Two identical plates form the long walls of the equipment cage inside a foam drone fuselage. They hang the battery and camera (3.3 kg together) from the wing's joiner sleeves. At 3 g that is about 49 N per plate.

All positions are y aft of the wing root's leading edge and z above the belly.

- Foam pocket: y -80 to 312, z 12 to 138, 3 mm wide. Ahead of y = -40 stay below z = 108, clear of the hatch.
- Sleeves: 16 mm tube at y 47, z 121; 14 mm tube at y 171, z 120. Their spacing scatters by up to 0.6 mm.
- Tray, 3 mm thick, z 16 to 19, with 16 mm tabs at y -68, -18, 60, 160 and 260.
- Shelf tab at y 146, z 78 to 81. Bulkhead tabs at y 175 to 178 and 304 to 307, centred on z 48.
- A 3 mm catch plate lies on top, with a 16.2 mm slot at y 45.
- Wing leads cross at y 114 to 152, z 117 to 128, those to the tail and the satellite receiver at y 149, z 112. On the port side the leads of the nose motor's controller cross at y 85 to 95, z 66 to 81.
- Units glued to the plates need whole wood behind them: that controller outside the port plate, y -77 to -15, z 55 to 85, and a radio inside each plate, y 58 to 98, z 106 to 126.

Make 600 a year.

A flat wall with slots suits 3 mm birch plywood cut by laser: it is light, glues well to foam and carbon, and needs no tool. The load is small. Five tray tabs of 16 x 3 mm share 49 N, about 0.2 MPa.

Slots are 0.2 mm larger than the tabs, so the cage locks together square before the glue sets. The front sleeve gets a round 16.1 mm hole, which fixes the position. The rear one gets a slot 14.7 long and 14.1 high, which takes up the scatter in spacing but still holds the height. At least 7 mm of wood stays around both.

Eight windows with 6 mm corners take out weight and leave the wood whole behind the glued units. The one at y 104 to 156 also passes the leads to the wings, the tail and the satellite receiver, and the one at y 54 to 112 those to the nose motor's controller. The front end steps down to z = 100 under the hatch. One tab on the top edge, 3 mm high, enters the catch plate. Nothing is handed, so one drawing serves both sides.

The part in CadQuery (millimetres):

```python
"""Side plate. Drawn with X aft and Y up."""

import cadquery as cq

DECK = 138
CANOPY_END = -20
WING_Z = 110
PANEL_T = 3
SPARS = [(47, 16, 14, 800, 700), (171, 14, 12, 530, 500)]
SLIDE = 0.1
REAR_FLOAT = 0.6
PLY = 3
SLOT_PLAY = 0.2
TAB = 16
CAGE_Y = (-80, 312)
CAGE_FLOOR = 12
TRAY_Z = 16
TRAY_TABS = (-68, -18, 60, 160, 260)
BAY_Z = 78
BAY_TAB = 146
FORMER_YS, FORMER_TAB_Z, CATCH_TAB_Y = (175, 304), 48, 45


def spar_z(tube):
    return WING_Z + PANEL_T + tube / 2


def window(xs, ys, radius=6):
    return (
        cq.Workplane("XY")
        .moveTo(sum(xs) / 2, sum(ys) / 2)
        .rect(xs[1] - xs[0], ys[1] - ys[0])
        .extrude(PLY)
        .edges("|Z")
        .fillet(radius)
    )


(front, rear), slot = CAGE_Y, PLY + SLOT_PLAY
(main_y, main, *_), (rear_y, aft, *_) = SPARS

plate = (
    cq.Workplane("XY")
    .polyline([(front, CAGE_FLOOR), (rear, CAGE_FLOOR), (rear, DECK), (CANOPY_END + 6, DECK), (CANOPY_END - 20, 100), (front, 100)])
    .close()
    .extrude(PLY)
    .union(cq.Workplane("XY").moveTo(CATCH_TAB_Y, DECK).rect(TAB, 2 * PLY).extrude(PLY))
    .pushPoints([(y, TRAY_Z + PLY / 2) for y in TRAY_TABS] + [(BAY_TAB, BAY_Z + PLY / 2)])
    .rect(TAB + SLOT_PLAY, slot)
    .cutBlind(PLY)
    .pushPoints([(y + PLY / 2, FORMER_TAB_Z) for y in FORMER_YS])
    .rect(slot, TAB + SLOT_PLAY)
    .cutBlind(PLY)
    .pushPoints([(main_y, spar_z(main))])
    .circle((main + SLIDE) / 2)
    .cutBlind(PLY)
    .pushPoints([(rear_y, spar_z(aft))])
    .slot2D(aft + SLIDE + REAR_FLOAT, aft + SLIDE)
    .cutBlind(PLY)
)

for ys, zs in (((-68, -18), (28, 50)), ((-4, 42), (28, 100)), ((54, 112), (28, 84)), ((124, 166), (28, 68)), ((188, 292), (28, 76)),
               ((104, 156), (92, 130)), ((188, 240), (92, 128)), ((250, 292), (92, 128))):
    plate = plate.cut(window(ys, zs))

result = plate
```
